A small robot's cast base is open at the rear. This part closes it and carries the connections to the control cabinet. Places are (y, z) in mm: y from the centreline, z above the table.

- Base face: z 9 to 172, 122 wide, narrowing above z 159 to 114. Its opening is 106 wide, z 19 to 158; a 25 wide slot above it runs out at z 172. M4 threads at (±42, 14.5) and (±42, 165).
- Two round sockets, shell Ø24, at (33, 44) and (33, 142), each with four M3 screws on a 24.6 square
- Signal socket, M16, at (−37, 58)
- Air unions, M10, at (−42, 33) and (−27, 28.5)
- Earth stud, M4, at (16, 67.5)
- Circuit board pillars, M3, at (±41, 80) and (±41, 116)
- Plugs are pushed in with up to 100 N
- Socket shells, pillars and base must be earthed together through it
- Dry indoor use; 200 a year

Everything here is a hole in a flat face, so I cut it from 2 mm DC01 sheet by laser, with no bends and no tooling. At 114 × 162 mm it overlaps the opening by 4 mm at each side and reaches z 172, where it closes the slot.

The worst push is at a socket, 20 mm from the opening's edge. On a 50 mm strip across the 106 mm span that is 100 × 20 × 86 / 106 = 1.6 N m. The 25 mm of steel left beside the socket hole sees about 95 MPa, which mild steel bears.

The holes are 24.5 for the shells, 16.3 and 10.3 for the threaded bodies, and 4.5 and 3.4 for M4 and M3. The corners have a 5 mm radius.

The sheet is powder coated, but masked under sockets, pillars and stud and where it lies on the base. Paint there would break the earth path.

CAD program (build123d, mm):

```python
"""Rear panel, lying flat: x and y here are the brief's y and z, and z = 0 is the outer face."""

from types import SimpleNamespace as Sizes
from build123d import *

CLEARANCE = {3: 3.4, 4: 4.5, 5: 5.5, 6: 6.6, 8: 9}
BASE_TOP = 172
PANEL_T, PANEL_W, PANEL_LOW, PANEL_HIGH, PANEL_R = 2, 114, 10, BASE_TOP, 5
PANEL_SCREWS = [(y, z) for y in (-42, 42) for z in (14.5, 165)]
MOTOR_SOCKET_AT, ENCODER_SOCKET_AT, USER_SOCKET_AT, EARTH_AT = (33, 44), (33, 142), (-37, 58), (16, 67.5)
AIR_AT = [(-42, 33), (-27, 28.5)]
BOARD_Z = 98
BOARD_HOLES = [(u, v) for u in (-41, 41) for v in (-18, 18)]
SOCKET = Sizes(flange=32, t=3, holes=24.6, shell=24, front=10, tail=14, pins=19)  # square-flange circular socket
USER_SOCKET = Sizes(thread=16, pitch=1.5, flange=20, front=4, tail=10, mate=12, core=8.4, nut=19)  # M12 A, 12 pins
UNION = Sizes(thread=10, pitch=1, hexagon=12, front=3, tail=14, tube=4, collar=7.5, nut=13)  # bulkhead union for 4 mm tube


def socket_screws(centre):
    return [(centre[0] + u * SOCKET.holes / 2, centre[1] + v * SOCKET.holes / 2) for u in (-1, 1) for v in (-1, 1)]


def panel_holes():
    """(diameter, y, z) of every hole in the rear panel."""
    return ([(CLEARANCE[4], *p) for p in (*PANEL_SCREWS, EARTH_AT)] + [(SOCKET.shell + 0.5, *p) for p in (MOTOR_SOCKET_AT, ENCODER_SOCKET_AT)]
            + [(USER_SOCKET.thread + 0.3, *USER_SOCKET_AT)] + [(UNION.thread + 0.3, *p) for p in AIR_AT] + [(CLEARANCE[3], u, BOARD_Z + v) for u, v in BOARD_HOLES]
            + [(CLEARANCE[3], *p) for centre in (MOTOR_SOCKET_AT, ENCODER_SOCKET_AT) for p in socket_screws(centre)])


with BuildPart() as panel:
    with BuildSketch():
        with Locations((0, (PANEL_LOW + PANEL_HIGH) / 2)):
            RectangleRounded(PANEL_W, PANEL_HIGH - PANEL_LOW, PANEL_R)
        for d, *place in panel_holes():
            with Locations(tuple(place)):
                Circle(d / 2, mode=Mode.SUBTRACT)
    extrude(amount=PANEL_T)

result = panel.part
```
